The upper housing of a micro servo covers the gears, supports the output shaft and carries the mounting. Heights are from the servo's bottom, x from the body's middle.

1. Its underside, z = 10.2, sits on a tray with a 16.5 x 8.5 mm opening and 1.6 mm screws at x = ±9.75.
2. Output axis, x = -3.95: wheels up to 6.83 mm across reach z = 15.65. Above them a 3.36 mm journal runs up to z = 17.2.
3. Pin axis, x = 0.2: wheels of the same size reach z = 12.9, and a 2.4 mm pinion reaches 15.75. The 0.8 mm pin ends at 16.7 and needs support.
4. A motor pinion at x = 4.2 ends at z = 11.3.
5. A 35 degree lug on the output, radii 2.35 to 3.35 mm, top at z = 16.1, must be stopped 100 degrees either side of centre (-x) against 24.5 mN m.
6. The case below is 16.2 x 8.2 mm. Four corner pegs on it, 15.08 x 7.08 mm over their outer faces, locate the housing, and a 25 N push on the output hangs on them.
7. 500,000 a year.

The sides run on flush from the 8.2 mm case below, so wheels 6.83 mm wide leave little wall: about 0.53 mm beside the gear room. PA6 can fill that. The part is moulded with a point gate on the boss over the pin, and parted under the ears.

The output stands in a turret 8.4 mm across, flattened by the case's sides, and the pin in a smaller lobe. The journal runs in a 3.4 mm bore, 1.45 mm long, which a low outer ring and an inner boss lengthen beyond the roof. The pin's tip sits in a blind bore with 0.02 mm of interference.

Two ribs under the turret's roof stop the lug. They overlap it by 0.35 x 1.0 mm, so the stall presses them at 24.5 / 2.85 / 0.35 = 25 MPa.

The ears are 0.9 mm thick, with 1.8 mm holes in raised seats. Past the motor's axis nothing stands tall, so the shoulder slopes down 1.8 mm there. The hollow is 15.0 x 7.0 mm, a press fit on the pegs, and glue on their outer faces is to hold the 25 N.

The model, in FreeCAD:

```python
"""Top case."""

import math
import FreeCAD as App
import Part
from FreeCAD import Vector

LENGTH, WIDTH, HEIGHT = 16.2, 8.2, 16.8
HIGH_SEAM = 10.2
SHOULDER = 14.7
WALL = 0.6
DRAFT = 0.5
EDGE_R = 0.2
LEAD_IN, TIP_CHAMFER = 0.15, 0.1
SNUG = 0.02
SLOPE_RUN, SLOPE_DROP = 2.7, 1.8  # the shoulder over the motor
EAR_SPAN, EAR_T, EAR_HOLE, EAR_PITCH = 24.2, 0.9, 1.8, 19.5
EAR_PAD_SPAN, EAR_PAD_W, EAR_PAD_H = 22.6, 3, 0.1  # the screws' seats
TURRET_D, LOBE_D, WAIST_R = 8.4, 5.1, 0.4
PLINTH_H, PLINTH_PROUD = 0.7, 0.02
RING_D, RING_H = 5.0, 0.4
BOSS_D, BOSS_H, PIP_D, PIP_H = 2.2, 0.7, 0.7, 0.2
HOLE_TO_OUTPUT = 5.8
OUTPUT_X = HOLE_TO_OUTPUT - EAR_PITCH / 2
CENTRES = 4.15
PIN_X = OUTPUT_X + CENTRES
INNER_L, INNER_W = LENGTH - 2 * WALL, WIDTH - 2 * WALL
GEAR_ROOM_D = 7.15
DECK = HIGH_SEAM - 0.9
RIM_H = 0.5
ROOF = HEIGHT - WALL
WHEEL_W, THIRD_W, OUTPUT_W = 0.8, 1.1, 2.4
WHEEL_GAP = 0.35  # from one wheel to the next above it
END_PLAY = 0.1  # over the output gear and the third gear
THRUST_H = 0.2
FIRST_Z = DECK + THRUST_H
SECOND_Z = FIRST_Z + WHEEL_W + WHEEL_GAP
THIRD_Z = SECOND_Z + WHEEL_W + WHEEL_GAP
OUTPUT_Z = THIRD_Z + THIRD_W + WHEEL_GAP
THIRD_L = OUTPUT_Z + OUTPUT_W + END_PLAY - THIRD_Z
PIN_SEAT_Z = THIRD_Z + THIRD_L + END_PLAY
PIN_D, PIN_L, PIN_Z, PIN_PLAY, PIN_BOSS_D = 0.8, 9, 7.7, 0.3, 2.0
BEARING_D, BEARING_BOSS_D = 3.4, 4.4
BEARING_Z = OUTPUT_Z + OUTPUT_W + END_PLAY
TRAVEL, OVERTRAVEL = 180, 10
LUG_ANGLE = 35
STOP_ANGLE = 18  # stop ribs
FROM_BELOW = App.Rotation(Vector(1, 0, 0), 180)
UP = Vector(0, 0, 1)
LEAN = math.tan(math.radians(DRAFT))  # inwards, per mm of height


def edges_at(shape, z):
    return [e for e in shape.Edges if math.isclose(e.CenterOfMass.z, z, abs_tol=1e-6)]


def root_edges(shape, z):
    """The inner outlines of the flat face at a height."""
    face = next(f for f in shape.Faces if math.isclose(f.CenterOfMass.z, z, abs_tol=1e-6))
    return [e for wire in face.Wires if not wire.isSame(face.OuterWire) for e in wire.Edges]


def drafted_box(length, width, height):
    """A box on the high seam whose four sides lean inwards."""
    x, y, inset = length / 2, width / 2, height * LEAN
    box = Part.makeWedge(-x, 0, -y, -y + inset, -x + inset, x, height, y, y - inset, x - inset)
    return box.rotated(Vector(), Vector(1, 0, 0), 90).translated(Vector(0, 0, HIGH_SEAM))


def drafted_round(x, diameter, top):
    """A round column from the high seam up, narrower at its top."""
    height = top - HIGH_SEAM
    return Part.makeCone(diameter / 2, diameter / 2 - height * LEAN, height, Vector(x, 0, HIGH_SEAM))


def above_slope(inset=0):
    """The space above the slope over the motor."""
    inwards = Vector(-SLOPE_DROP, 0, -SLOPE_RUN).normalize()
    start = Vector(LENGTH / 2 - SLOPE_RUN, -WIDTH, SHOULDER) + inwards * inset
    slope = Vector(SLOPE_RUN, 0, -SLOPE_DROP)
    high, low = start - slope * 2, start + slope * 2
    outline = Part.makePolygon([high, low, Vector(low.x, low.y, high.z), high])
    return Part.Face(outline).extrude(Vector(0, 2 * WIDTH, 0))


def bore(diameter, depth, lead_in=LEAD_IN):
    """A flat-bottomed hole that runs down from the origin, with a chamfer at its mouth."""
    mouth = Part.makeCone(diameter / 2, diameter / 2 + lead_in, lead_in, Vector(0, 0, -lead_in))
    return mouth.fuse(Part.makeCylinder(diameter / 2, depth - lead_in, Vector(0, 0, -depth)))


def plinth_plan(margin, z):
    """The outline that spans turret and lobe with straight sides."""
    tangent = math.acos((TURRET_D - LOBE_D) / 2 / CENTRES)
    big, small = TURRET_D / 2 + margin, LOBE_D / 2 + margin
    cos, sin = math.cos(tangent), math.sin(tangent)
    big_left = Vector(OUTPUT_X + big * cos, big * sin, z)
    big_right = Vector(OUTPUT_X + big * cos, -big * sin, z)
    small_left = Vector(PIN_X + small * cos, small * sin, z)
    small_right = Vector(PIN_X + small * cos, -small * sin, z)
    return Part.Face(Part.Wire([
        Part.Arc(big_left, Vector(OUTPUT_X - big, 0, z), big_right).toShape(),
        Part.LineSegment(big_right, small_right).toShape(),
        Part.Arc(small_right, Vector(PIN_X + small, 0, z), small_left).toShape(),
        Part.LineSegment(small_left, big_left).toShape(),
    ]))


def turret_plan(inset, z):
    """The outline of turret and lobe, with rounded corners at the waist."""
    big, small, waist = TURRET_D / 2 - inset, LOBE_D / 2 - inset, WAIST_R + inset
    along = (CENTRES**2 + (big + waist) ** 2 - (small + waist) ** 2) / (2 * CENTRES)
    across = math.sqrt((big + waist) ** 2 - along**2)
    output, pin = Vector(OUTPUT_X, 0, z), Vector(PIN_X, 0, z)
    corners = []
    for side in (1, -1):
        centre = Vector(OUTPUT_X + along, side * across, z)
        on_big = output + (centre - output) * (big / (big + waist))
        on_small = pin + (centre - pin) * (small / (small + waist))
        middle = centre + ((on_big + on_small) * 0.5 - centre).normalize() * waist
        corners.append((on_big, middle, on_small))
    left, right = corners
    return Part.Wire([
        Part.Arc(left[0], Vector(OUTPUT_X - big, 0, z), right[0]).toShape(),
        Part.Arc(*right).toShape(),
        Part.Arc(right[2], Vector(PIN_X + small, 0, z), left[2]).toShape(),
        Part.Arc(left[2], left[1], left[0]).toShape(),
    ])


def turret_and_lobe():
    """The two round housings on the shoulder, and the plinth that fills their waist and blends into the shoulder."""
    plinth = plinth_plan(PLINTH_PROUD, SHOULDER).extrude(UP * PLINTH_H)
    plinth = plinth.makeFillet(WAIST_R, edges_at(plinth, SHOULDER + PLINTH_H))
    foot = plinth_plan(2 * PLINTH_PROUD + EDGE_R, SHOULDER - WALL / 2).extrude(UP * (WALL / 2))
    plinth = plinth.fuse(foot).removeSplitter()
    plinth = plinth.makeFillet(EDGE_R, root_edges(plinth, SHOULDER))

    top_inset = (HEIGHT - SHOULDER) * LEAN
    turret = Part.makeLoft([turret_plan(0, SHOULDER), turret_plan(top_inset, HEIGHT)], True, True)
    turret = turret.makeFillet(EDGE_R, edges_at(turret, HEIGHT))
    turret = turret.fuse(plinth).removeSplitter()
    # the case's faces run on up and flatten the turret
    return turret.common(drafted_box(LENGTH, WIDTH, HEIGHT))


def gear_room():
    # The hollow of the top case, less its bearing boss, pin seat and stop ribs
    room = drafted_box(INNER_L, INNER_W, SHOULDER - WALL - HIGH_SEAM).cut(above_slope(WALL))
    room = room.makeFillet(LEAD_IN, [e for e in room.Edges if e.CenterOfMass.z > HIGH_SEAM + RIM_H])
    for x, diameter, top in ((OUTPUT_X, GEAR_ROOM_D, ROOF), (PIN_X, GEAR_ROOM_D, SHOULDER - WALL), (PIN_X, LOBE_D - 2 * WALL, ROOF)):
        room = room.fuse(drafted_round(x, diameter, top)).removeSplitter()
    for x, diameter, bottom in ((OUTPUT_X, BEARING_BOSS_D, BEARING_Z), (PIN_X, PIN_BOSS_D, PIN_SEAT_Z)):
        room = room.cut(Part.makeCylinder(diameter / 2, HEIGHT - bottom, Vector(x, 0, bottom)))
    stop = 180 - TRAVEL / 2 - OVERTRAVEL - LUG_ANGLE / 2
    for start in (stop - STOP_ANGLE, -stop):
        centre = Vector(OUTPUT_X, 0, BEARING_Z)
        rib = Part.makeCylinder(TURRET_D / 2, HEIGHT - BEARING_Z, centre, UP, STOP_ANGLE)
        room = room.cut(rib.rotated(centre, UP, start))
    return room


def ears():
    x, y, inset = (EAR_SPAN - WIDTH) / 2, WIDTH / 2, EAR_T * LEAN
    top = HIGH_SEAM + EAR_T
    section = Part.makePolygon([
        Vector(-x, -y, HIGH_SEAM),
        Vector(-x, y, HIGH_SEAM),
        Vector(-x, y - inset, top),
        Vector(-x, -y + inset, top),
        Vector(-x, -y, HIGH_SEAM),
    ])
    plate = Part.Face(section).extrude(Vector(2 * x, 0, 0))
    for end, turn in ((x, -90), (-x, 90)):
        centre = Vector(end, 0, HIGH_SEAM)
        plate = plate.fuse(Part.makeCone(y, y - inset, EAR_T, centre, UP, 180).rotated(centre, UP, turn))
    plate = plate.removeSplitter()
    return plate.makeFillet(EDGE_R, edges_at(plate, top))


case = drafted_box(LENGTH, WIDTH, SHOULDER - HIGH_SEAM).cut(above_slope())
case = case.makeFillet(EDGE_R, [e for e in case.Edges if e.CenterOfMass.z > HIGH_SEAM + EAR_T])
case = case.fuse(turret_and_lobe()).removeSplitter()
case = case.fuse(ears()).removeSplitter()
case = case.makeFillet(EDGE_R, [
    e for e in edges_at(case, HIGH_SEAM + EAR_T)
    if isinstance(e.Curve, Part.Line) and abs(e.CenterOfMass.y) < EDGE_R
])

# Mounting holes: two of 1.8, 19.5 apart, each in a raised seat for the screw's head on top of the ear
pad = Part.makeBox(EAR_PAD_SPAN, EAR_PAD_W, EAR_PAD_H, Vector(-EAR_PAD_SPAN / 2, -EAR_PAD_W / 2, HIGH_SEAM + EAR_T))
pad = pad.makeFillet(EDGE_R, edges_at(pad, HIGH_SEAM + EAR_T + EAR_PAD_H / 2))
case = case.fuse(pad).removeSplitter()
for x in (-EAR_PITCH / 2, EAR_PITCH / 2):
    depth = EAR_T + EAR_PAD_H
    case = case.cut(Part.makeCone(EAR_HOLE / 2, EAR_HOLE / 2 + depth * LEAN, depth, Vector(x, 0, HIGH_SEAM)))

# Bearing ring, and the boss over the pin with the pip of its gate
for x, diameter, height, radius in ((OUTPUT_X, RING_D, RING_H, EDGE_R), (PIN_X, BOSS_D, BOSS_H, 2.5 * EDGE_R), (PIN_X, PIP_D, BOSS_H + PIP_H, 0)):
    post = Part.makeCylinder(diameter / 2, height, Vector(x, 0, HEIGHT))
    if radius:
        post = post.makeFillet(radius, edges_at(post, HEIGHT + height))
    case = case.fuse(post).removeSplitter()
case = case.makeFillet(LEAD_IN, root_edges(case, HEIGHT))

case = case.cut(gear_room())
bearing = bore(BEARING_D, HEIGHT + RING_H - BEARING_Z, TIP_CHAMFER)
case = case.cut(bearing.transformed(App.Placement(Vector(OUTPUT_X, 0, BEARING_Z), FROM_BELOW).toMatrix()))
# the pin's upper seat
pin_seat = bore(PIN_D - SNUG, PIN_Z + PIN_L + PIN_PLAY - PIN_SEAT_Z)
case = case.cut(pin_seat.transformed(App.Placement(Vector(PIN_X, 0, PIN_SEAT_Z), FROM_BELOW).toMatrix()))

result = case
Part.show(result)
```
